The nose of a 3.4 kg floor robot rides on a swivelling caster. Design the body that joins its roller to its swivel stem. Heights are from the floor, and distances from the swivel axis.

- Roller: barrel-shaped, 20 mm in diameter and 21.5 mm wide, turning on a steel pin 3 x 30 mm. The pin lies 12 mm to one side of the swivel axis, at height 10.
- Stem: steel, 3 mm, on the swivel axis, knurled where it sits in the body, with a head 3.6 mm across at its lower end. It must turn with the body.
- The stem runs in an ABS socket whose lower face, at height 29, takes the vertical load. That face lies at the end of a 7.6 mm hole.
- The well around the caster is 48.6 mm across, with its roof at 24.5.
- Load: 7 N running, and 33 N when the robot is set down on its nose.
- Keep 3 mm off the floor. Hair and grit are about.
- The roller must come out for cleaning.
- Quantity: 60,000 a year.

The body turns against ABS under load and has to hold a removable pin, so I choose acetal: it slides well and springs back. It is injection moulded.

It is a dome 44 mm across with 1.7 mm walls, hollow from above. The roller's pocket leaves 0.5 mm at each end of the roller, at the pin's height, and 1 mm over it, and is open on the trailing side.

The pin snaps up into two keyholes whose necks are 2.85 mm wide. The floor pushes it toward their closed ends, so the load can't free it. Bosses give it 3.75 mm of seat a side: 33 N / (2 x 3 x 3.75 mm²) = 1.5 MPa.

The wall past each end of the pin ties the keyhole's jaws together and holds the pin endwise. With bosses 10 mm across it would be 0.6 mm thick in the middle and 0.2 mm at one edge, and a 2.6 mm neck would stretch it by up to 0.4 / 2.6 = 15% as the pin goes through, where acetal yields at about 10%. Once it tears, the pin can creep out endwise and jam the swivel. So the bosses are 11.8 mm across, which leaves 1.5 mm of wall in the middle and 1 mm at its thinnest, and the 2.85 mm necks keep the stretch to 0.15 / 2.85 = 5% at most. A thicker wall also makes the jaws harder to open, so each neck grips only the inner 1.3 mm of its seat, away from the wall; beyond it the slot clears the pin.

A neck rises to height 29 and bears on the socket's face. Through it runs an 8 mm long, 2.94 mm bore, into which the stem is pressed. Two low ribs run along the dome.

The part in CadQuery (millimetres):

```python
"""Caster cup."""

from math import atan2, cos, hypot, sin
import cadquery as cq

SIDES = (1, -1)  # left, right
DRAFT = 0.6
CORNER_R, ROOT_R = 1, 0.5  # inside corners between walls, and at the roots of ribs and bosses
CUP_R = 22
TRAIL = 12
CASTER_R, CASTER_W, CASTER_PIN, CUP_RIB_X = 10, 21.5, (3, 30), 6.5
CUP_Z = (5.5, 15, 23)
CUP_ROOF = 21
STEM_D = 3
SOCKET_Z = (29, 38)


def cup_dome(inset=0):
    r, (low, mid, top) = CUP_R - inset, CUP_Z
    x0, z0 = r * 0.86, mid - 4.2 + inset * 0.6
    x1, z1 = r - 0.2, mid + 1
    # The upper arc sets off along (1, 0.75)
    start, chord = atan2(0.75, 1), atan2(z1 - z0, x1 - x0)
    half = hypot(x1 - x0, z1 - z0) / 2 / cos((chord - start) / 2)
    way = (start + chord) / 2
    return (
        cq.Workplane("XZ")
        .moveTo(0, low + inset)
        .threePointArc((r * 0.45, low + inset + 1.3), (x0, z0))
        .threePointArc((x0 + half * cos(way), z0 + half * sin(way)), (x1, z1))
        .lineTo(r, top)
        .lineTo(0, top)
        .close()
        .revolve(360, (0, 0, 0), (0, 1, 0))
    )


def roller_pocket(height, grow=0):
    x = CASTER_W / 2 + 0.6 + grow
    outline = (
        cq.Sketch()
        .polygon([(-x, -30), (x, -30), (x, -1.2 + grow), (0, 2.9 + grow), (-x, -1.2 + grow), (-x, -30)])
        .vertices(">Y")
        .fillet(12)
    )
    return cq.Workplane("XY").placeSketch(outline).extrude(height, taper=DRAFT)


x, r, pin_z = CASTER_W / 2 + 0.6, CASTER_PIN[0] / 2, CASTER_R

ribs = (
    cq.Workplane("XY", origin=(0, 0, CUP_Z[1]))
    .pushPoints([(s * CUP_RIB_X, 7.5) for s in SIDES])
    .slot2D(23, 4, 90)
    .extrude(-CUP_Z[1], taper=2)
)
bosses = (
    cq.Workplane("XY", origin=(0, 0, CUP_Z[1]))
    .pushPoints([(s * x, -TRAIL) for s in SIDES])
    .circle(11 / 2)
    .extrude(-CUP_Z[1], taper=DRAFT)
)
pads = (
    cq.Workplane("XY", origin=(0, 0, CUP_Z[1] + 1))
    .pushPoints([(s * (x - 0.4), -TRAIL + 0.5) for s in SIDES])
    .circle(11.8 / 2)
    .extrude(pin_z - 2.6 - CUP_Z[1] - 1, taper=2)
)
body = (
    cup_dome()
    .union(cup_dome().translate((0, 0, -1.6)).intersect(ribs))
    .union(cup_dome().intersect(bosses))
    .union(pads)
)

pin_wall = cq.Workplane("XY").center(0, -TRAIL).rect(40, 7).extrude(pin_z + 3.3, taper=DRAFT)
hollow = cup_dome(1.7).cut(roller_pocket(CUP_Z[2] + 1, 1.8)).cut(pin_wall)


def is_ridge(edge):
    """The sharp outer edges of the hollow, but for those at its top."""
    c = edge.Center()
    if c.z > CUP_Z[2] - 0.1:
        return False
    beside_roller = abs(c.x) < x + 1.85 and c.z < 10.5
    round_pin = c.y < -9 or (c.y < -8.55 and c.z < pin_z + 3.2)
    return beside_roller or round_pin


body = body.cut(hollow.edges().filter(is_ridge).fillet(ROOT_R))

stem = (
    cq.Workplane("XZ")
    .polyline([(0, CUP_Z[2]), (3.5, CUP_Z[2]), (3.4, SOCKET_Z[0] - 0.4), (3, SOCKET_Z[0]), (0, SOCKET_Z[0])])
    .close()
    .revolve(360, (0, 0, 0), (0, 1, 0))
)
body = (
    body.union(stem)
    .edges(cq.selectors.BoxSelector((-3.6, -3.6, CUP_Z[2] - 0.1), (3.6, 3.6, CUP_Z[2] + 0.1), boundingbox=True))
    .fillet(ROOT_R)
)
body = (
    body.cut(roller_pocket(CUP_ROOF))
    .edges()
    .filter(lambda e: abs(e.Center().z - CUP_ROOF) < 0.01 and abs(e.Center().x) > 10)
    .fillet(CORNER_R)
)

# Keyhole slots that the pin snaps into
keyhole = cq.Workplane("YZ", origin=(0, -TRAIL, pin_z))
body = body.cut(keyhole.circle(r).extrude(CASTER_PIN[1] / 2 + 0.1, both=True))
body = body.cut(
    keyhole.polyline([
        (-r + 0.075, 0), (-r + 0.075, -1.2), (-r - 0.3, -3),
        (r + 0.3, -3), (r - 0.075, -1.2), (r - 0.075, 0),
    ])
    .close()
    .extrude(CASTER_PIN[1] / 2 + 0.1, both=True)
)
# Only their inner ends grip the pin, away from the wall that ties the jaws
for s in SIDES:
    body = body.cut(
        cq.Workplane("YZ", origin=(s * (x + 1.2), -TRAIL, pin_z - 1.45))
        .rect(2 * r + 0.2, 3.1)
        .extrude(s * (CASTER_PIN[1] / 2 + 0.1 - x - 1.2))
    )
body = body.cut(
    cq.Workplane("XY", origin=(0, 0, CUP_ROOF))
    .circle((STEM_D - 0.06) / 2)
    .extrude(SOCKET_Z[0] - CUP_ROOF)
)

result = body
```
